We need the frame that carries the left track's wheels, 40 a year. Datum: the idler's axle in the track's middle plane; y runs rearward, z up.

- Idler: radius 105, rim 22 wide. It slides 10 forward and 50 back on 24 mm bushes, one each side.
- Four rollers at y 265, 425, 585 and 745, z -63. Their axles fit between faces 140 apart, with M12 bolts.
- A 70 mm recoil spring lies on the axis. Its bulkhead at y 611 takes 12.8 kN; a nut behind it needs a spanner. So do the two M20 nuts that tension the belt, at y 189 to 217.
- The hull's two mounting plates meet the frame 75 inboard, at y 345 and 665, z 0, each with four M12 cap screws on a 44 x 94 grid, driven from outboard.

The belt's inner faces run at z 105 and -105; its horns stand 17 inward, 13 to 29 each side of the middle. Sprocket teeth start at y 810. The idler may be pushed sideways with 2.5 kN. Silt gets everywhere.

The rollers want two parallel plates 140 apart, and the side load wants them tied together. A channel open downward gives both from one sheet: 5 mm S355, laser-cut and bent, 150 wide and 830 long.

The idler stands higher than the channel, so its top has a 40 mm slot at the front. A strip 55 wide stays on each side as a flange. If one side takes all 2.5 kN with the idler run forward, 155 mm from the slot's end, that angle section sees about 90 MPa of bending. The push also acts 70 below the flange and twists the section with 174 N m, which adds about 100 MPa of shear: about 195 MPa together, against a yield of 355.

Slots 24.8 high guide the 24 mm bushes and end the travel both ways. Openings in the top give access to the spring, and windows in the sides let silt out and a spanner in to the tension nuts. The nut behind the bulkhead stands at y 623 to 632, but the opening there starts at 635, so a hook spanner can't reach it squarely from above: a tubular socket 85 deep turns it from the open rear end, before the frame is mounted. The screws pass 13.5 mm holes in the inboard side; 20 mm holes opposite let each screw and its key through. Cut edges are broken by 0.3 mm for the fitter's hands.

The belt sets the front end. When the idler runs fully back, the belt curves round y 50 at radius 105. The lower corners of a nose out to y -55 would reach 106.2 from there, 1.2 too far, and the horns would miss top strips that start at y 0 by only 0.3. So the nose ends at y -45, where its corners reach 96.5 and leave 8.5 to the belt, and the strips start at y 10, which leaves 5.6 to the horns. Ahead of the strips the side plate bends alone: 2.5 kN on a lever of 20 mm, borne by the 78 mm of height that the guide slot leaves, makes about 155 MPa.

The model, in CadQuery:

```python
"""Left beam. x = 0 is the track's middle plane and +x is outboard; the idler's axle, the brief's datum, lies at y 15, z 150."""

import math
import cadquery as cq

STEEP_R = 8
EDGE_BREAK = 0.3  # on cut edges that a hand meets, dressed by hand
AXLE_Z = 150
IDLER_Y = 15
WHEEL_R = 105  # the belt's inner face
ROLLER_YS = (280, 440, 600, 760)
ROLLER_D, ROLLER_L = 84, 128
WHEEL_GAP = 6  # between a wheel and its side plates
BEAM_T = 5  # bears 2.5 kN sideways on the idler
BEAM_Z = (64, 222)
BEAM_END, BEAM_KNEE_Y = 800, 150
BEAM_NOSE_R = 45
BEAM_SETBACK = 10  # of nose and top strips: belt and horns pass them by 5 at least with the idler run back
BEAM_WINDOWS = ((218, 52, 148, 92), (480, 130, 158, 66), (590, 40, 158, 66), (760, 44, 158, 66))  # y, length, z, height; a spanner swings 45 degrees in the first
BEAM_SLOT, BEAM_TOP_WINDOWS = (40, 160), ((96, 190, 515), (96, 120, 710))  # in its top: width and end for the idler; width, length, y over the spring and behind the stop nut
RECOIL, TAKE_UP = 50, 10  # travel of the idler back and forward
OUTRIGGER_YS = (360, 680)
OUTRIGGER_WINDOW = (60, 58, 18)
OUTRIGGER_BOLTS, KEY_HOLE_D = (44, 94), 20  # the screws' heads pass 3 over and under the caged spring
BUSH_D = 24
SIDES = (-1, 1)  # right, left
ROLLER_Z = AXLE_Z - WHEEL_R + ROLLER_D / 2
BEAM_IN = ROLLER_L / 2 + WHEEL_GAP
CLEAR = {3: 3.4, 4: 4.5, 5: 5.5, 6: 6.6, 8: 9, 10: 11, 12: 13.5}  # ISO 273


def grid(across, deep):
    return [(i * across / 2, j * deep / 2) for j in SIDES for i in SIDES]


low, top = BEAM_Z
half, front = BEAM_IN + BEAM_T, IDLER_Y - TAKE_UP - BEAM_NOSE_R + BEAM_SETBACK
through = 2 * half + 2  # passes both side walls
bolts = [(y + dy, AXLE_Z + dz) for y in OUTRIGGER_YS for dy, dz in grid(*OUTRIGGER_BOLTS)]

# the bent sheet, open below
channel = cq.Workplane("XY", origin=(0, front, low))
beam = (
    channel.box(2 * half, BEAM_END - front, top - low, centered=(True, False, False))
    .edges("|Y and >Z")
    .fillet(STEEP_R + BEAM_T)
)
cavity = (
    cq.Workplane("XY", origin=(0, front, low))
    .box(2 * BEAM_IN, BEAM_END - front, top - low - BEAM_T, centered=(True, False, False))
    .edges("|Y and >Z")
    .fillet(STEEP_R)
)
beam = beam.cut(cavity)

# its outline from the side: y, z, radius
corners = [
    (front, AXLE_Z - BEAM_NOSE_R, 40),
    (BEAM_KNEE_Y, low, 60),
    (BEAM_END, low, 20),
    (BEAM_END, top + 1, 0),
    (IDLER_Y + BEAM_SETBACK, top + 1, 0),
    (IDLER_Y + BEAM_SETBACK, AXLE_Z + BEAM_NOSE_R, 12),
    (front, AXLE_Z + BEAM_NOSE_R, 40),
]
side = (
    cq.Workplane("YZ", origin=(-through / 2, 0, 0))
    .polyline([(y, z) for y, z, _ in corners])
    .close()
    .extrude(through)
)
for y, z, radius in corners:
    if radius:
        side = side.edges(cq.selectors.NearestToPointSelector((0, y, z))).fillet(radius)
beam = beam.intersect(side)

# guides the idler's axle
beam = beam.cut(
    cq.Workplane("YZ", origin=(-through / 2, IDLER_Y + (RECOIL - TAKE_UP) / 2, AXLE_Z))
    .slot2D(RECOIL + TAKE_UP + BUSH_D, BUSH_D + 0.8)
    .extrude(through)
)

for y, long, z, high in BEAM_WINDOWS:  # lets silt out and a spanner in
    beam = beam.cut(
        cq.Workplane("XY", origin=(0, y, z)).box(through, long, high).edges("|X").fillet(18)
    )
long, high, radius = OUTRIGGER_WINDOW
for y in OUTRIGGER_YS:
    beam = beam.cut(
        cq.Workplane("XY", origin=(0, y, AXLE_Z)).box(through, long, high).edges("|X").fillet(radius)
    )

# openings in the top
beam = beam.cut(
    cq.Workplane("XY", origin=(0, 0, top))
    .slot2D(2 * BEAM_SLOT[1], BEAM_SLOT[0], 90)
    .extrude(-2 * BEAM_T)
)
for wide, long, y in BEAM_TOP_WINDOWS:
    beam = beam.cut(
        cq.Workplane("XY", origin=(0, y, top)).box(wide, long, 4 * BEAM_T).edges("|Z").fillet(18)
    )

# the key reaches the outrigger screws from outside
beam = beam.cut(cq.Workplane("YZ").pushPoints(bolts).circle(KEY_HOLE_D / 2).extrude(half + 1))

# every rim is dressed: all edges but those across the sheet and the long ones along its bends
bend_length = BEAM_END - IDLER_Y - BEAM_SETBACK
beam = (
    beam.edges()
    .filter(lambda e: abs(e.Length() - BEAM_T) > 1e-3 and e.Length() < bend_length - 1)
    .chamfer(EDGE_BREAK)
)

# the screw holes stay sharp
beam = beam.cut(
    cq.Workplane("YZ", origin=(-through / 2, 0, 0))
    .pushPoints([(y, ROLLER_Z) for y in ROLLER_YS] + bolts)
    .circle(CLEAR[12] / 2)
    .extrude(through)
)

result = beam
```
